At each end of a servo motor's rotor a ring stops the magnets from creeping along the core and gives up metal when the rotor is balanced; two a motor make 10,000 a year. It is bonded to a 21.98 h6 shaft and fills 5 mm of length beyond a core 33 mm across and magnets 38.4 mm across, without drawing flux out of them. A glass band 0.3 mm thick runs off the magnets onto the ring, where a second ring, 3 mm long and about 1 mm thick, traps its edge within the rotor's 39 mm; at 7,500 rpm the unbalance left at each end may be 1.8 g mm.

Austenitic 303 carries hardly any flux and cuts freely, so the ring is turned from hollow bar.

Its inner edge is a 1 mm rim of 38.4 mm, level with the magnets, so the band passes over without a step. A short cone then drops to a neck of 36.4 mm, 3 mm long. The band follows it down, and the trapping ring fits over the band inside the rotor's 39 mm.

The rest stays solid for the balancing drill. A hole 3 mm across and 2.5 mm deep at 15.5 mm radius takes out 0.15 g, or about 2.3 g mm. One such hole is thus a little more than the permitted remainder, and shallower ones trim finely. It leaves about 2 mm of metal under the drill's point. The 22 H7 bore has a 0.5 mm lead-in at both ends.

The model, in CadQuery:

```python
"""End ring. Stops the magnets; its outer face takes the balancing holes."""

import math
import cadquery as cq

LEAD_IN = 0.5
POINT = 140  # drill point
CORE_D = 33
CORE_BORE = 22
MAGNET_T = 2.7
MAGNET_D = CORE_D + 2 * MAGNET_T
END_RING_L = 5
END_RING_RIM = 1
END_RING_NECK = 36.4
BAND_RING_L = 3
BALANCE_D = 3
BALANCE_DEPTH = 2.5
BALANCE_AT = 15.5


def tan(degrees):
    return math.tan(math.radians(degrees))


def blind_hole(d, depth):
    """What a drill takes out below z = 0."""
    return (
        cq.Workplane("XZ")
        .polyline([(0, 0), (d / 2, 0), (d / 2, -depth), (0, -depth - d / 2 / tan(POINT / 2))])
        .close()
        .revolve(360, (0, 0, 0), (0, 1, 0))
    )


END_RING_LINE = [
    (END_RING_NECK / 2 - 0.3, END_RING_L),
    (END_RING_NECK / 2, END_RING_L - 0.3),
    (END_RING_NECK / 2, END_RING_L - BAND_RING_L),
    (MAGNET_D / 2, END_RING_RIM),
    (MAGNET_D / 2, 0),
]

r = CORE_BORE / 2
ring = (
    cq.Workplane("XZ")
    .polyline([*END_RING_LINE, (r + LEAD_IN, 0), (r, LEAD_IN), (r, END_RING_L - LEAD_IN), (r + LEAD_IN, END_RING_L)])
    .close()
    .revolve(360, (0, 0, 0), (0, 1, 0))
    .cut(blind_hole(BALANCE_D, BALANCE_DEPTH).translate((BALANCE_AT, 0, END_RING_L)))
)

result = ring
```
